On a crop-spraying drone, liquid arrives along the arm and must turn down into a hanging nozzle. This part makes the turn and holds the nozzle's rod. Datum: the underside of the cover above, on the rod's axis, z up.

- Cover: 2 mm sheet with two 3.4 mm holes, 8 mm to either side of the axis, across the arm.
- Feed pipe: M10 × 1 male thread, 10 mm long, of which 7.5 mm is screwed in, coming in horizontally from the inboard side at z = −8.
- Rod: 16 mm outside, 13 mm inside, pointing straight down, with its upper end at z = −16.
- Liquid: 0.64 L/min at 3.5 bar.
- Load: a 20 N side knock on the nozzle, 165 mm below the datum.
- Exposed to fertiliser and pesticide.
- 1,600 a year.

Rod, waterway and outside are all round about one axis, so I turn the part from 22 mm 6061 bar, 33 mm long. The side port and screw holes are then drilled and tapped in a jig.

The rod enters a 16.2 mm bore, 17 mm deep, and is bonded. The pressure pushes on it with 0.35 MPa × 206 mm² = 72 N, which is under 0.1 MPa on the bond. An M3 screw through the 2.9 mm wall at z = −28 holds it as well.

A 5 mm waterway joins the rod to the port. The M10 × 1 port is drilled 11.5 mm deep, just past the axis, so it opens into the waterway.

Two M3 threads in the top face take screws through the cover. They are drilled 9.5 mm deep, beside the port, with about 2 mm of metal between. The lower outside edge has a 1.5 mm chamfer.

CAD program (CadQuery, mm):

```python
"""Nozzle adapter. About the rod's axis, down from the mount's cover."""

import cadquery as cq

TUBE_PLAY = 0.2
LEAD_IN = 0.5
ROD_D = 16
ROD_SEAT = 16
ADAPTER_D, ADAPTER_H, ADAPTER_EDGE, ADAPTER_WAY, ROD_SCREW_DROP = 22, 33, 1.5, 5, 28
ADAPTER_SCREWS = ((0, 8), (0, -8))
ADAPTER_THREAD, ADAPTER_DRILL = 7.5, 9.5
PIPE_D = 10
PIPE_PITCH = 1
PIPE_DROP = 8
PORT_THREAD, PORT_DRILL = 9.5, 11.5
ADAPTER_PORT = cq.Plane(
    origin=(-ADAPTER_D / 2, 0, -PIPE_DROP), xDir=(0, 1, 0), normal=(-1, 0, 0)
)

seat = ROD_D + TUBE_PLAY
rod_screw = (
    cq.Workplane("YZ", origin=(0, 0, -ROD_SCREW_DROP))
    .circle(3 / 2)
    .extrude(-ADAPTER_D)
)
adapter = (
    cq.Workplane("XY")
    .circle(ADAPTER_D / 2)
    .extrude(-ADAPTER_H)
    .faces("<Z")
    .edges()
    .chamfer(ADAPTER_EDGE)
    .faces("<Z")
    .workplane(origin=(0, 0, 0))
    .pushPoints([(0, 0)])
    .cskHole(seat, seat + 2 * LEAD_IN, 90, depth=ADAPTER_H - ROD_SEAT)
    .faces("<Z")
    .workplane(origin=(0, 0, 0))
    .pushPoints([(0, 0)])
    .hole(ADAPTER_WAY, ADAPTER_H - PIPE_DROP)
    .copyWorkplane(cq.Workplane(ADAPTER_PORT))
    .pushPoints([(0, 0)])
    .cboreHole(PIPE_D - PIPE_PITCH, PIPE_D, PORT_THREAD, depth=PORT_DRILL)
    .copyWorkplane(cq.Workplane("XY"))
    .pushPoints(ADAPTER_SCREWS)
    .cboreHole(2.5, 3, ADAPTER_THREAD, depth=ADAPTER_DRILL)
    .cut(rod_screw)
)

result = adapter
```
